Cover the right-hand side of a robot's elbow, where the rear end of a 55 mm drive stands at x -27.5 and a cable plug on it reaches x -32.7. The origin is on the elbow's axis, x, with z up the forearm; the forearm's bracket offers a flat face at x -28 with M2.5 threads, 6 mm deep, at y ±8, z -41.75, and the forearm's own cover begins below z -48.4, but between x ±21.9 runs on up to 37.5 mm from the axis. As the elbow bends through 130 degrees the cap moves past the upper arm's cover, whose side is at x -21.5 and whose round opening has a radius of 35.5 mm, and staff take the cap off to reach the plug; 300 a year.

Staff must reach the plug without stripping the arm, so the cap is a piece of its own with two screws from outside. At 300 a year and with this blended shape I sinter it in PA12 and paint it, 2 mm thick.

Round the axis it is a drum of 34.5 mm radius, which turns in the upper arm's opening with 1 mm to spare. It reaches out to x -45, with an 8 mm bevel against knocks, and leaves about 10 mm beyond the plug for the cable's bend. The inner edge lies at x -22.3, so 0.8 mm remains to the upper arm's side and 0.4 mm to the forearm's cover where that runs up beside the cap. Downward the drum blends into the forearm's outline and ends at z -48, with a 0.4 mm seam.

Two posts, 7.6 mm across, stand on the bracket's face. Under each M2.5 x 8 head lies 3 mm of nylon, so 5 mm of thread engages. The heads sit deep in 5.2 mm wells.

CAD program (FreeCAD, mm):

```python
"""Elbow cap right."""

import math
import FreeCAD as App
import Part
from FreeCAD import Vector

FOREARM_TWIST_DROP = 45  # elbow to the twist drive's face
SIDES = (1, -1)  # left, right
WALL = 2  # covers
FOREARM_ROWS = [(-115.6, 34, -34, 34, 2), (-85, 34, -34, 34, 2), (-62, 34.5, -30, 35, 2.2), (-45, 38.5, -23.5, 35, (3, 4.8)), (-30, 41, -18.2, 33, (3.4, 6.5)), (-10, 41, -13, 28, (3.4, 6))]
ELBOW_BARREL, ELBOW_DRUM = (36.5, 21.5), (34.5, 45, 25, 8)
X = Vector(1, 0, 0)


def section(z, x0, x1, y0, y1, n, mid):
    """The outline across Z at z: x0 to x1 wide at y = mid, y0 to y1 deep. n: 2 an ellipse, 3 full, 6 nearly square; (above, below) mid."""
    x, half, edges = (x0 + x1) / 2, (x1 - x0) / 2, []
    for high, power in zip((y1 - mid, y0 - mid), n):
        fine = []
        for k in range(201):
            t = k * math.pi / 200
            rise = abs(math.sin(t)) ** (2 / power) if 0 < k < 200 else 0
            fine.append(Vector(x + half * math.copysign(abs(math.cos(t)) ** (2 / power), math.cos(t)), mid + high * rise, z))
        run = [0]
        for a, b in zip(fine, fine[1:]):
            run.append(run[-1] + (b - a).Length)
        points = [fine[0]]
        for k in range(1, 12):
            s = run[-1] * k / 12
            i = max(j for j, r in enumerate(run) if r <= s)
            points.append(fine[i] + (fine[i + 1] - fine[i]) * ((s - run[i]) / (run[i + 1] - run[i])))
        points.append(fine[-1])

        # cubic spline through the points, square to the widest line at both ends
        way = Vector(0, math.copysign(run[-1] / 12, high), 0)
        slopes = [way] + [Vector()] * 11 + [way * -1]
        for _ in range(40):
            for k in range(1, 12):
                slopes[k] = ((points[k + 1] - points[k - 1]) * 3 - slopes[k - 1] - slopes[k + 1]) * 0.25
        poles = [points[0], points[0] + way * (1 / 3)]
        poles += [points[k] * 2 - points[k + 1] + (slopes[k] * 2 + slopes[k + 1]) * (1 / 3) for k in range(1, 12)]
        poles += [points[-1] + way * (1 / 3), points[-1]]
        if high < 0:
            poles.reverse()  # the second half runs back to the start
        curve = Part.BSplineCurve()
        curve.buildFromPolesMultsKnots(poles, [4] + [1] * 11 + [4], [float(k) for k in range(13)], False, 3)
        edges.append(curve.toShape())
    return Part.Wire(edges)


def stepped(table):
    """Rows at even steps, on curves that pass through the given ones and never overshoot them."""
    steps = [math.hypot(b[0] - a[0], max(abs(v - u) for u, v in zip(a[1:5], b[1:5]))) for a, b in zip(table, table[1:])]
    rates = [[(v - u) / h for u, v in zip(a, b)] for a, b, h in zip(table, table[1:], steps)]
    slopes = [rates[0], *([2 * p * q / (p + q) if p * q > 0 else 0 for p, q in zip(a, b)] for a, b in zip(rates, rates[1:])), rates[-1]]
    out, count = [], 2 * len(table)
    for i in range(count):
        s, k = i * sum(steps) / (count - 1), 0
        while k < len(steps) - 1 and s > steps[k]:
            s, k = s - steps[k], k + 1
        t, h = s / steps[k], steps[k]
        out.append([(1 + 2 * t) * (1 - t) ** 2 * a + t * (1 - t) ** 2 * h * p + t * t * (3 - 2 * t) * b + t * t * (t - 1) * h * q
                    for a, b, p, q in zip(table[k], table[k + 1], slopes[k], slopes[k + 1])])
    return out


def upright(rows, wall=0.0):
    """A smooth solid up Z through rows (height, half width, front, back, fullness). With wall: the room inside, which runs past each end."""
    rows = stepped([(z, -half, half, front, back, *(n if isinstance(n, tuple) else (n, n)), (front + back) / 2) for z, half, front, back, n in rows])
    if wall:
        inner = []
        for k, r in enumerate(rows):
            a, b = rows[max(k - 1, 0)], rows[min(k + 1, len(rows) - 1)]
            flare = [(b[i] - a[i]) * (-1 if i % 2 else 1) / (b[0] - a[0]) for i in range(1, 5)]
            mean = sum(flare) / 4
            along = wall * mean / math.hypot(1, mean)  # on a steep flank the room's section lies further in along Z
            inner.append((r[0] + along, *(r[i] + (wall * math.hypot(1, f) - along * f) * (1 if i % 2 else -1) for i, f in zip(range(1, 5), flare)), *r[5:]))
        first, last = rows[0][0] - 1, rows[-1][0] + 1
        inner = [r for k, r in enumerate(inner) if k in (0, len(rows) - 1) or first + 0.02 < r[0] < last - 0.02]
        inner[0] = (first, *inner[0][1:])
        inner[-1] = (last, *inner[-1][1:])
        rows = inner
    return Part.makeLoft([section(*r[:5], r[5:7], r[7]) for r in rows], True, False, False, 8)


def outline(points):
    """A flat face in XZ through points (x, z) or (x, z, corner radius)."""
    spots = [Vector(p[0], 0, p[1]) for p in points]
    corners = []
    for i, p in enumerate(points):
        at = spots[i]
        if len(p) < 3:
            corners.append((at,))
            continue
        u = (spots[i - 1] - at).normalize()
        v = (spots[(i + 1) % len(spots)] - at).normalize()
        angle = u.getAngle(v) / 2
        back = p[2] / math.tan(angle)
        middle = (u + v).normalize() * (p[2] / math.sin(angle) - p[2])
        corners.append((at + u * back, at + middle, at + v * back))
    edges = []
    for i, corner in enumerate(corners):
        if len(corner) == 3:
            edges.append(Part.Arc(*corner).toShape())
        edges.append(Part.LineSegment(corner[-1], corners[(i + 1) % len(corners)][0]).toShape())
    return Part.Face(Part.Wire(edges))


def drum(size, wall=0.0):
    """The bevelled cheek of a hinge, along -X from the middle."""
    r, half, end_r, bevel = size
    side = [(0, 0), (0, -(r - wall)),
            (-(half - bevel - wall / 2), -(r - wall), 5 - wall),
            (-(half - wall), -(end_r - wall / 2), 5 - wall),
            (-(half - wall), 0)]
    return outline(side).revolve(Vector(0, 0, 0), X, 360)


def forearm_skin(wall=0.0):
    return upright(FOREARM_ROWS, wall).fuse(drum(ELBOW_DRUM, wall))


ELBOW_BASE_T = 6.5
ELBOW_BASE_END = -28
ELBOW_MIDDLE = ELBOW_BASE_T - FOREARM_TWIST_DROP - ELBOW_BASE_T / 2  # height of the cover screws
ELBOW_CAP_SCREWS = 8  # either side of the middle
LUG_GRIP = 3
ELBOW_SLOT, ELBOW_CAP_END = ELBOW_BARREL[1] + 0.8, -48

# bosses by which the cover is screwed to its link, and their holes
bosses, holes = [], []
for side in SIDES:
    at = Vector(ELBOW_BASE_END, side * ELBOW_CAP_SCREWS, ELBOW_MIDDLE)
    bosses.append(Part.makeCylinder(7.6 / 2, 45, at, -X))
    holes.append(Part.makeCylinder(1.45, LUG_GRIP, at, -X))
    holes.append(Part.makeCylinder(2.6, 45 - LUG_GRIP, at - X * LUG_GRIP, -X))

# a body less its room, with the bosses of its screws standing in the room
room = forearm_skin(WALL)
for boss in bosses:
    room = room.cut(boss)

box = Part.makeBox(80 - ELBOW_SLOT, 160, 80 - ELBOW_CAP_END, Vector(-80, -80, ELBOW_CAP_END))
result = forearm_skin().common(box).cut(room)
for hole in holes:
    result = result.cut(hole)

Part.show(result)
```
